At the far end of a ball screw, a small block supports the tail bearing and carries the end stops. Coordinates: x from the face toward the carriage, y from the screw axis, z from the module's underside.

The bearing, 26 outside and 8 wide, sits at z 46 from x 0.5 to 8.5, and must shift along x as the screw warms. An end plate meets the block at x 12. It centres in the bearing's bore with a ring 1.5 high and pulls with M4 screws at y ±17.5, z 46. The block stands on a seat at z 10 between shoulders 63 apart, held by M5 screws from below at x 5, y ±24. Cover ribs pass above at z 68. Two buffers, 20 across with M6 studs 10 long, sit on the carriage side at y ±21.5, z 55.5, and pass on a steady 1,357 N after an overrun. The number needed is 1,200 a year.

The screw's other end holds it lengthwise, so this bearing must not. Its 26 bore runs plain from face to face, with no shoulder, and the end plate's ring centres in the same bore.

The block fills the 12 mm up to the end plate, enough for the 10 mm buffer studs in M6 threads cut right through. It is 62.9 wide, 0.05 mm from each shoulder, and its top at z 66 stays 2 mm below the cover's ribs. Between the bore and the M4 threads for the plate, 2.5 mm of metal remains.

Two M5 threads, 13 deep, hold the foot. On a base only 12 mm long they would make a poor defence against tipping in an overrun, so the M4 screws draw the block flat against the end plate, which braces it.

It is milled from 6061-T6 plate with bore and foot cut in one set-up, since the bearing's height over the seat comes from that alone. Anodised, with the fits plugged.

The part in CadQuery (millimetres):

```python
"""Tail block."""

import cadquery as cq

PITCH = {3: 0.5, 4: 0.7, 5: 0.8, 6: 1}
RUN_OUT = 3  # pitches drilled beyond a blind thread
EDGE = 0.4  # chamfer on edges and hole mouths
LEAD_IN = 0.5  # chamfer on seats and pilots
AXIS_Z = 46
SEAT_Z = 10  # milled seat of rails, bearing blocks and motor plate
RAIL_Y = 24
RAIL_W = 15
SHOULDER_Y = RAIL_Y + RAIL_W / 2
PORT_Y = 17.5
BLOCK_W = 2 * SHOULDER_Y - 0.1  # between the base's shoulders
BLOCK_R = 1
FOOT_THREAD = 13
TAIL_L, TAIL_Z, TAIL_FOOT = 12, 66, 5
TAIL_BUFFER = dict(piece="Tail buffer", d=20, length=20, stud=6, stud_l=10)
TAIL_BUFFER_Y, TAIL_BUFFER_Z = 21.5, 55.5
TAIL_BEARING = dict(bore=10, ring=15.1, outside=26)  # 6000
SIDES = (-1, 1)


def pair(y, z):
    return [(side * y, z) for side in SIDES]


TAIL_HOLES = pair(PORT_Y, AXIS_Z)
TAIL_BUFFERS = pair(TAIL_BUFFER_Y, TAIL_BUFFER_Z)

motor_end = cq.Workplane(cq.Plane(origin=(0, 0, 0), xDir=(0, -1, 0), normal=(-1, 0, 0)))
tail_end = cq.Workplane("YZ", origin=(TAIL_L, 0, 0))
foot = cq.Workplane(cq.Plane(origin=(TAIL_FOOT, 0, SEAT_Z), xDir=(0, 1, 0), normal=(0, 0, -1)))

# What stands on the base's seat, between its shoulders.
block = (
    cq.Workplane("YZ", origin=(0, 0, SEAT_Z))
    .box(BLOCK_W, TAIL_Z - SEAT_Z, TAIL_L, centered=(True, False, False))
    .edges("|X")
    .fillet(BLOCK_R)
)

# a plain bore: the tail bearing floats as the screw warms
block = (
    block.copyWorkplane(tail_end)
    .pushPoints([(0, AXIS_Z)])
    .hole(TAIL_BEARING["outside"])
    .faces("|X")
    .edges()
    .chamfer(LEAD_IN)
)

# threads through the block
block = (
    block.copyWorkplane(motor_end)
    .pushPoints(TAIL_BUFFERS)
    .cskHole(TAIL_BUFFER["stud"], TAIL_BUFFER["stud"] + 2 * EDGE, 90)
)
block = block.copyWorkplane(tail_end).pushPoints(TAIL_HOLES).cskHole(4, 4 + 2 * EDGE, 90)

# blind threads in the foot
block = (
    block.copyWorkplane(foot)
    .pushPoints(pair(RAIL_Y, 0))
    .hole(5 - PITCH[5], FOOT_THREAD + RUN_OUT * PITCH[5])
)
block = (
    block.copyWorkplane(foot)
    .pushPoints(pair(RAIL_Y, 0))
    .cskHole(5, 5 + 2 * EDGE, 90, depth=FOOT_THREAD)
)

result = block
```
